A service pocket in a robot's arm is closed by a thin sheet lid, and this piece keeps water jets out of the joint. The lid is a flat disc 110 mm across and 3 mm thick. The pocket is 102 mm wide, but its wall swells inward round four M3 screws on a 101 mm circle, in lobes of 5 mm radius blended with 6.5 mm. Only these four screws press the lid down, some 71 mm apart, so it may bow slightly between them. The lid comes off for service and goes back on the same seal. Outdoor use, sun and frost included; 40 a year.

The danger is a leak midway between two screws, where a thin lid presses least. So the seal is thick and soft: 2 mm EPDM of about 50 Shore A, drawn down to 1.6 mm. If the lid bows by 0.2 mm, half of the 0.4 mm squeeze is still left there. A 1 mm sheet squeezed by the same fifth would have none.

EPDM stands sun, ozone and frost, and recovers when the lid is opened.

In outline it follows the metal on both sides: 110 mm outside like the lid, and the pocket's own line inside. That leaves a 4 mm band, which widens round the screws, where 3.4 mm holes keep it in place. At 40 a year it is laser cut from sheet, with no cutting die to pay for.

The part in CadQuery (millimetres):

```python
"""Upper arm gasket."""

import cadquery as cq

CORNER_R = 6.5  # inside corners of deep milled walls
LID_GASKET_T = 2
CLEARANCE = {2.5: 2.9, 3: 3.4, 4: 4.5, 5: 5.5, 6: 6.6, 8: 9}
LIDS, LID_LOBE = {"Upper arm": (110, 101, 102), "Forearm": (90, 81, 82)}, 10  # outside, screw circle, pocket; the lobe round each screw


def lid_pocket(kind, depth):
    outside, pcd, pocket = LIDS[kind]
    return (
        cq.Workplane("XY")
        .transformed(rotate=(0, 0, 45))
        .circle(pocket / 2)
        .extrude(depth)
        .polarArray(pcd / 2, 0, 360, 4)
        .circle(LID_LOBE / 2)
        .cutThruAll()
        .edges("|Z")
        .fillet(CORNER_R)
    )


def make_link_gasket(kind):
    outside, pcd, pocket = LIDS[kind]
    return (
        cq.Workplane("XY")
        .circle(outside / 2)
        .extrude(LID_GASKET_T)
        .cut(lid_pocket(kind, LID_GASKET_T))
        .polarArray(pcd / 2, 45, 360, 4)
        .circle(CLEARANCE[3] / 2)
        .cutThruAll()
    )


result = make_link_gasket("Upper arm")
```
